- Drives a steel-cored rubber track at about 4 km/h from a shaft that turns at 100 rpm.
- Torque: 67 N·m continuous, 100 N·m peak, both ways.
- Track: pitch 60 mm, measured at its cords, which lie 9.5 mm outside the inner face.
- Each pitch has one pocket, 16 mm wide across the track. It is 37 mm long at the inner face and 25 mm long at 16 mm depth.
- Hub: a 40 mm spigot with a 45 mm shoulder behind it.
- Mud and grit get between sprocket and track.
- 1,600 a year.

4 km/h at 100 rpm is 0.667 m a turn, or 11.1 pitches, so there are eleven teeth. Their cord circle has a radius of 11 × 60/2π = 105 mm. Less the 9.5 mm, the track rests on a rim of 95 mm.

The plate is 12 mm S355, laser-cut, which leaves 2 mm on each side in the pocket. The teeth are 16 mm high and taper from 28 mm at the rim, over 4 mm clear on each side at the pocket's mouth, so a dirty or stretched track still drops in.

At peak torque one tooth may take 100/0.1045 = 957 N. Its root bears only about 6 MPa, so the thickness is there for wear.

Five rounded windows let mud out and save 0.5 kg. The bore is 40.4 mm, to slip over the spigot before welding.

CAD program (CadQuery, mm):

```python
"""Sprocket."""

import cadquery as cq

CUT_PLAY = 0.4
TEETH = 11
ROOT_R = 95
TIP_R = 111
SPROCKET_T = 12
SPROCKET_SPIGOT = 40

sprocket = cq.Workplane("XY").circle(ROOT_R).extrude(SPROCKET_T / 2, both=True)

tooth = (
    cq.Workplane("XY")
    .polyline([(ROOT_R - 5, 16), (TIP_R, 8), (TIP_R, -8), (ROOT_R - 5, -16)])
    .close()
    .extrude(SPROCKET_T / 2, both=True)
    .edges("|Z and >X")
    .fillet(5)
)
for i in range(TEETH):
    sprocket = sprocket.union(tooth.rotate((0, 0, 0), (0, 0, 1), i * 360 / TEETH))

window = (
    cq.Workplane("XY")
    .box(34, 34, SPROCKET_T)
    .edges("|Z")
    .fillet(11)
    .translate((55, 0, 0))
)
for i in range(5):
    sprocket = sprocket.cut(window.rotate((0, 0, 0), (0, 0, 1), i * 360 / 5))

spigot_hole = (
    cq.Workplane("XY")
    .circle((SPROCKET_SPIGOT + CUT_PLAY) / 2)
    .extrude(SPROCKET_T / 2, both=True)
)

result = sprocket.cut(spigot_hole)
```
